The power unit of our robot truck is open toward the picking column. I need the panel that closes that side, 12 a year, for a dry warehouse.

Heights are from the floor, x from the centreline. The side panels' outer faces stand at x = ±440 up to 950 mm, then lean in to ±346 at 1182, where the roof begins. Six standoffs with M6 threads sit at x = ±300, heights 665 and 860, and x = ±200, height 1120. Two box-shaped corner posts, 100 mm wide, are joined to the panel's front between x = ±340 and ±440, from 65 to 950 mm. Their caps take 4.2 mm tapping screws at x = ±390, height 975.

A lifting frame 660 mm wide runs through the panel's plane, low down, and moves 120 mm up and down. It is in place before the panel, which has to come from above. Its stiffeners reach a height of 551 mm there at the top of the stroke. The frame's back plate stands 28 mm behind the panel, and its top edge travels from 530 to 650 mm. The truck's safety scanners stop all drives, the lift too, when somebody comes near.

Outside the lifting frame's opening, the panel keeps hands and dirt out. It carries only its posts and caps, so thin sheet will do: 1.9 mm DC01, laser-cut flat, welded to the posts and then powder coated. The outline follows the side panels and the leaning shoulders, which makes the corners flush.

The large opening is for the lifting frame. It is 670 mm wide, 5 mm more than the frame on each side, and reaches up to 630 mm, 79 mm above the stiffeners at full lift. I leave it open at the bottom, so that the panel can be lowered over the frame.

The opening does not keep hands out. With the frame down, 100 mm stay free between its back plate and the opening's upper edge, and a hand fits through. As the frame rises, the plate passes that edge and can crush the hand. Only the scanners guard this place, so the battery must be isolated before anyone reaches in.

That leaves two legs 105 mm wide, which would flap as bare sheet. The corner posts cover almost their whole width and turn them into boxes. The opening's upper corners are rounded to 20 mm. Six 6.6 mm holes match the standoffs, all of them above the opening, and two 4.5 mm holes take the cap screws.

The model, in build123d:

```python
"""Front cover, drawn lying flat: x from the centreline, y the height above the floor, z toward the picking column."""

import math
from build123d import *

T2 = 1.9
CLEAR = {3: 3.4, 4: 4.5, 5: 5.5, 6: 6.6, 8: 9, 10: 11, 12: 13.5, 16: 17.5}  # ISO 273 medium
HALF_WIDTH, SILL, SHOULDER, ROOF_Z, LEAN = 440, 60, 950, 1182, 22
INSIDE = HALF_WIDTH - T2
ROOF_HALF = INSIDE - (ROOF_Z - SHOULDER) * math.tan(math.radians(LEAN))
POST_WIDE = 100
SPACERS = [(s * x, z) for s in (-1, 1) for x, z in ((300, 665), (300, 860), (200, 1120))]
TONGUE_HALF = 330
BACK_TOP = 570
CUT = Mode.SUBTRACT


def rect(x0, x1, y0, y1, radius=0, mode=Mode.ADD):
    with Locations(((x0 + x1) / 2, (y0 + y1) / 2)):
        if radius:
            RectangleRounded(abs(x1 - x0), abs(y1 - y0), radius, mode=mode)
        else:
            Rectangle(abs(x1 - x0), abs(y1 - y0), mode=mode)


def shape(*corners):
    """A flat outline through corners (x, y), or (x, y, radius) where it is rounded."""
    if sum(a[0] * b[1] - b[0] * a[1] for a, b in zip(corners, corners[1:] + corners[:1])) < 0:
        corners = corners[::-1]
    with BuildSketch() as flat:
        Polygon(*[corner[:2] for corner in corners], align=None)
        for x, y, radius in (corner for corner in corners if len(corner) == 3):
            fillet(flat.vertices().sort_by_distance((x, y, 0))[0], radius)
    return flat.sketch


def both_sides(*corners):
    """The right half of an outline, followed by its mirror image."""
    return [*corners, *((-x, *rest) for x, *rest in corners[::-1])]


def circles(diameter, points, mode=CUT):
    with Locations(*points):
        Circle(diameter / 2, mode=mode)


CAP_SCREWS = [(side * (HALF_WIDTH - POST_WIDE / 2), SHOULDER + 25) for side in (-1, 1)]

with BuildPart() as cover:
    with BuildSketch():
        add(shape(*both_sides((HALF_WIDTH, SILL + 5), (HALF_WIDTH, SHOULDER), (ROOF_HALF + T2, ROOF_Z))))
        rect(-TONGUE_HALF - 5, TONGUE_HALF + 5, 0, BACK_TOP + 60, 20, CUT)  # the load frame rises in here
        circles(CLEAR[6], SPACERS)
        circles(CLEAR[4], CAP_SCREWS)
    extrude(amount=T2)

result = cover.part
```
